Please design the plate that carries the camera on a tilting head. Datum: the tilt axis and the yoke's middle plane, in mm.

The camera is 28 to 30 square, 10 deep, 14 g, and goes in without tools. Its own cable is to be held at the plate's lower edge. Behind the plate lies a servo, its case 6 either side of the axis. M2 screws pass through its tabs 19.4 above and 8.6 below the axis, then through spacers that end 2.0 right of the middle; M2 nuts follow.

On the left a fixed 4.6 pin runs from 16.7 to 19.0 out. Fixed arms stand 14.5 to 16.5 out on both sides; below the axis their front edges are 5.6 behind it. Near the middle a cable hangs behind and below, 11.6 from the axis at its nearest.

Tilt runs from 90° down to 60° up, with 0.16 N m at stall. Dry outdoor use. We need 100,000 a year.

PA6, injection moulded, because the clips must bend about 2% for a 30 mm camera. They are 0.8 mm thick and 15 mm wide, with sloping hooks that press either camera size onto the plate. Slots at their roots let the mould form the hooks without slides.

The plate is 2 mm thick, its back 6.1 mm ahead of the axis, just clear of the servo. Two lugs take the servo's screws; at stall each sees 160 / 28 = 5.7 N. A V sunk 0.8 mm into each lug holds two flats of the nut, so it needs no spanner.

The left ear runs on the pin with a 4.9 mm hole. One slide forms that hole, a second the lugs' holes.

Facing down, the lower edge swings 8.4 mm behind the axis, so both lower corners are notched to pass the arms. The lower lug's heel would swing at 12.6 mm and hit the cable; a bevel brings it to 10.9.

The model, in CadQuery:

```python
"""Camera plate."""

from math import radians, tan
import cadquery as cq

DRAFT = 1
RIB_DRAFT = 0.6  # lugs, ear and nut seats
SHUT_OFF_DRAFT = 3  # where steel shuts on steel
EDGE_R = 0.4
LEAD_IN = 0.3
FIT = 0.1  # the nut's play across its flats, and the overrun of cuts
SERVO_MID = 5.4  # from the output's axis to the middle of the case
SERVO_UP = 4.2
TAB_PITCH = 28
TOWER_H = 4.2
SPLINE_H = 3
TOWER_TOP = SERVO_UP + TOWER_H
SPLINE_TOP = TOWER_TOP + SPLINE_H
HORN_RECESS_H = 1
HORN_WEB = 0.9
HORN_SEAT = HORN_RECESS_H + HORN_WEB  # from the flat face to the end of the spline
HORN_FACE = SPLINE_TOP + HORN_SEAT  # from the tabs' underside to the flat face
NUT_AF = 4
SPACER_L = 3
CLEAR_D = 2.2
PIN_D = 4.6
RIM_Y = 18.3
PLATE_BACK, PLATE_T = -6.1, 2
PLATE_W, PLATE_MID, PLATE_TOP, PLATE_BOTTOM, PLATE_R = 34, -1.2, 29.4, -8.4, 7.5
NOTCH_HORN, NOTCH_PIN, NOTCH_R = (11.2, 1.6), (-14, 0.6), 0.8  # inner corners; they clear the arms
CHIN_R = 1.5  # of the lower edge, where it passes the cable behind
EJECTOR_AT, EJECTOR_D, EJECTOR_H = (-10.5, 24), 5, 0.1  # mark on the back
EAR_Y, EAR_T, EAR_R, EAR_TOP, EAR_FLARE, EAR_PLAY = -19, 2, 4.7, 14.3, 20, 0.3
CAMERA_Z, CAMERA_DEPTH = 12.2, 10  # middle and depth of the seat for a board camera, 28 to 30 square
CLIP_GAP, CLIP_W, CLIP_T, CLIP_H, CLIP_TIP_R = 30.6, 15, 0.8, 13, 0.15
HOOK_GAP, HOOK_FOOT_H, HOOK_H, HOOK_LAND = 26.2, CAMERA_DEPTH - 1, CAMERA_DEPTH + 0.2, 0.1
HOOK_CROWN = 0.3  # the lead-in is crowned, and runs out into the round tip
CLIP_FOOT, CLIP_FOOT_H, CLIP_SLOT, CLIP_SLOT_R = 0.7, 2, 3.9, 0.8
RIB_GAP, RIB_T, RIB_H, RIB_CHAMFER = 30.4, 1.3, 2.6, 0.7
TOP_RIB_L, BOTTOM_RIB_L, BOTTOM_RIB_Y = 15, 6.2, 2.1
FORK_Y, FORK_GAP, FORK_Z, FORK_T = -7.8, 4.2, -6.9, 1.8  # holds the camera's cable
PRONG_W, PRONG_H, PRONG_HOOK, PRONG_HOOK_H, PRONG_LAND = 1.6, 3.8, 1, 2.2, 0.4
LUG_T, LUG_R, LUG_ROOT_TOP = 2.3, 2.3, 27
NUT_SEAT_H = 0.8  # a V sunk into each lug holds two flats of the ISO 4032 M2 nut
HEEL_L, HEEL_Z = 5.6, -8.8  # the lower lug's heel is bevelled, so that it swings clear of the cable behind
PLATE_FRONT = PLATE_BACK - PLATE_T
TILT_TAB_Y = RIM_Y - HORN_FACE
LUG_Y = TILT_TAB_Y - SPACER_L  # the lugs' face toward the tabs
NUT_Y = LUG_Y - LUG_T + NUT_SEAT_H
LUG_ZS = (SERVO_MID + TAB_PITCH / 2, SERVO_MID - TAB_PITCH / 2)


def lean(length, angle=DRAFT):
    """How far a drafted face moves over that length."""
    return length * tan(radians(angle))


def side_plane(y):
    """Workplane at y with the piece's x and z as its axes; its normal is -y."""
    return cq.Workplane("XZ", origin=(0, y, 0))


def face_plane(x):
    """Workplane at x with the piece's y and z as its axes; its normal is +x."""
    return cq.Workplane("YZ", origin=(x, 0, 0))


def tangent_point(point, centre, radius, side):
    """Where a line from point touches the circle; side is 1 or -1."""
    away = cq.Vector(point) - cq.Vector(centre)
    along = radius / away.Length
    across = side * (1 - along**2) ** 0.5
    way = away.normalized()
    return (centre[0] + (way.x * along - way.y * across) * radius,
            centre[1] + (way.y * along + way.x * across) * radius)


def on_front(*points):
    """Points given as (y, height above the plate's front), as the plate's (x, y)."""
    return [(PLATE_FRONT - h, y) for y, h in points]


def hook_post(outline, width):
    """A post on the plate's front. The blade that forms its hook shuts on steel in line with its two ends, so they take that draft."""
    low, high = -PLATE_T, CLIP_H + 1
    low_z, high_z = (width / 2 - lean(h, SHUT_OFF_DRAFT) for h in (low, high))
    ends = (
        side_plane(0)
        .polyline([(PLATE_FRONT - low, -low_z), (PLATE_FRONT - low, low_z), (PLATE_FRONT - high, high_z), (PLATE_FRONT - high, -high_z)])
        .close()
        .extrude(PLATE_W, both=True)
    )
    return outline.extrude(width, both=True).intersect(ends)


def clip_outline():
    inner, outer, nose = CLIP_GAP / 2, CLIP_GAP / 2 + CLIP_T, HOOK_GAP / 2
    edge = on_front((outer - lean(CLIP_H), CLIP_H), (outer - lean(CLIP_FOOT_H), CLIP_FOOT_H), (outer + CLIP_FOOT, 0),
                    (outer + CLIP_FOOT, -EDGE_R), (inner, -EDGE_R), (inner, 0), (inner - lean(HOOK_FOOT_H), HOOK_FOOT_H),
                    (nose, HOOK_H), (nose, HOOK_H + HOOK_LAND))
    return cq.Workplane("XY").polyline(edge).sagittaArc(edge[0], HOOK_CROWN).close()


def prong_outline():
    root, barb = FORK_GAP / 2, FORK_GAP / 2 - PRONG_HOOK
    edge = on_front((root, 0), (root, -CHIN_R), (root + PRONG_W, -CHIN_R), (root + PRONG_W - lean(PRONG_H + CHIN_R), PRONG_H), (root + EDGE_R, PRONG_H),
                    (barb, PRONG_HOOK_H + PRONG_LAND), (barb, PRONG_HOOK_H), (root - lean(PRONG_HOOK_H), PRONG_HOOK_H))
    return cq.Workplane("XY").polyline(edge).close()


def clip_slots():
    """The slots at the clips' roots."""
    pitch = CLIP_GAP - CLIP_SLOT
    return (
        face_plane(PLATE_BACK)
        .center(PLATE_MID, CAMERA_Z)
        .rarray(pitch, 1, 2, 1)
        .rect(CLIP_SLOT, CLIP_W)
        .extrude(-PLATE_T)
        .edges("|X")
        .filter(lambda e: abs(e.Center().y - PLATE_MID) < pitch / 2)
        .fillet(CLIP_SLOT_R)
    )


def wall(outline, low, high, low_draft, high_draft):
    """The outline in x and z, from y = low to y = high at the screws' and pin's axes, with draft on the two faces."""
    root, tip = PLATE_BACK - 1, EAR_R + 1
    faces = (
        cq.Workplane("XY")
        .polyline([(root, low + lean(root, low_draft)), (tip, low + lean(tip, low_draft)),
                   (tip, high - lean(tip, high_draft)), (root, high - lean(root, high_draft))])
        .close()
        .extrude(2 * PLATE_TOP, both=True)
    )
    return outline.extrude(PLATE_W, both=True).intersect(faces)


def nut_seat():
    """The V for a nut, about its screw: it points at the plate and is open toward the lug's tip."""
    across = NUT_AF + FIT
    outline = side_plane(0).polyline([(-lean(across, 30), 0), (0, -across), (across, -across), (across, across), (0, across)]).close()
    return wall(outline, NUT_Y - LUG_T, NUT_Y, 0, -RIB_DRAFT)


def lug(outline):
    """A wall on the plate's back, LUG_T thick at the screw, with draft on both faces."""
    return wall(outline, LUG_Y - LUG_T, LUG_Y, RIB_DRAFT, RIB_DRAFT)


def gable(radius, centre, upper, lower):
    """Outline that rises from two points on the plate's back to a round tip."""
    edge = [tangent_point(upper, centre, radius, -1), upper, lower, tangent_point(lower, centre, radius, 1)]
    return side_plane(0).polyline(edge).threePointArc((centre[0] + radius, centre[1]), edge[0]).close()


def heel_bevel():
    """Wedge that comes off the lower lug, where it overhangs the plate's edge."""
    toe = LUG_ZS[1] - LUG_R - FIT
    return (
        side_plane(LUG_Y - LUG_T / 2)
        .polyline([(PLATE_BACK, HEEL_Z), (PLATE_BACK, toe - LUG_R), (PLATE_BACK + HEEL_L, toe)])
        .close()
        .extrude(LUG_T, both=True)
    )


left, right = PLATE_MID - PLATE_W / 2, PLATE_MID + PLATE_W / 2
plate = (
    face_plane(PLATE_BACK)
    .polyline([(right, PLATE_TOP), (left, PLATE_TOP), (left, EAR_FLARE), (EAR_Y, EAR_TOP), (EAR_Y, NOTCH_PIN[1]), NOTCH_PIN, (NOTCH_PIN[0], PLATE_BOTTOM),
               (NOTCH_HORN[0], PLATE_BOTTOM), NOTCH_HORN, (right, NOTCH_HORN[1])])
    .close()
    .extrude(-PLATE_T)
)
plate = plate.edges("|X and >Z").fillet(PLATE_R)
plate = (
    plate.edges("|X")
    .filter(lambda e: e.Center().y > NOTCH_PIN[0] - FIT and NOTCH_PIN[1] - FIT < e.Center().z < NOTCH_HORN[1] + FIT)
    .fillet(NOTCH_R)
)
plate = plate.faces("<X").edges("<Z").fillet(CHIN_R)
plate = plate.faces("<X").edges("not <Z").fillet(EDGE_R)
plate = plate.cut(face_plane(PLATE_BACK).center(*EJECTOR_AT).circle(EJECTOR_D / 2).extrude(-EJECTOR_H))

# slots at the clips' roots, and the notch of the cable fork
plate = plate.cut(clip_slots())
plate = plate.cut(
    face_plane(PLATE_BACK)
    .center(FORK_Y, FORK_Z + FORK_T / 2 - FORK_GAP / 2)
    .rect(FORK_GAP, FORK_GAP)
    .extrude(-PLATE_T)
)
clip = hook_post(clip_outline(), CLIP_W).edges("<X").fillet(CLIP_TIP_R)
prong = hook_post(prong_outline(), FORK_T)
for hook, y, z in ((clip, PLATE_MID, CAMERA_Z), (prong, FORK_Y, FORK_Z)):
    plate = plate.union(hook.translate((0, y, z)))
    plate = plate.union(hook.mirror("XZ").translate((0, y, z)))

# ribs that locate the camera above and below
rib = [(0, 0), (0, RIB_T), (RIB_H, RIB_T - lean(RIB_H)), (RIB_H, RIB_CHAMFER), (RIB_H - RIB_CHAMFER, lean(RIB_H))]
for side, y, length in ((1, PLATE_MID, TOP_RIB_L), (-1, BOTTOM_RIB_Y, BOTTOM_RIB_L)):
    plate = plate.union(
        side_plane(y)
        .polyline([(PLATE_FRONT - h, CAMERA_Z + side * (RIB_GAP / 2 + t)) for h, t in rib])
        .close()
        .extrude(length / 2, both=True)
    )

# lugs for the tilt servo's tabs
upper, lower = LUG_ZS
flank = LUG_R + lean(-PLATE_BACK)
plate = plate.union(lug(gable(LUG_R, (0, upper), (PLATE_BACK, LUG_ROOT_TOP), (PLATE_BACK, upper - flank))))
plate = plate.union(lug(gable(LUG_R, (0, lower), (PLATE_BACK, lower + flank), (PLATE_BACK, lower - flank))))
plate = plate.cut(heel_bevel())
for z in LUG_ZS:
    plate = plate.cut(nut_seat().translate((0, 0, z)))
plate = (
    plate.copyWorkplane(cq.Workplane("ZX", origin=(0, LUG_Y + FIT, 0)))
    .pushPoints([(z, 0) for z in LUG_ZS])
    .cskHole(CLEAR_D, CLEAR_D + 2 * (LEAD_IN + FIT), 90, depth=LUG_T)
)

# ear, which runs on the yoke's pin
ear = (
    gable(EAR_R, (0, 0), (PLATE_BACK, EAR_TOP), (PLATE_BACK, NOTCH_PIN[1]))
    .moveTo(0, 0)
    .circle((PIN_D + EAR_PLAY) / 2)
)
plate = plate.union(wall(ear, EAR_Y, EAR_Y + EAR_T, 0, RIB_DRAFT))

result = plate
```
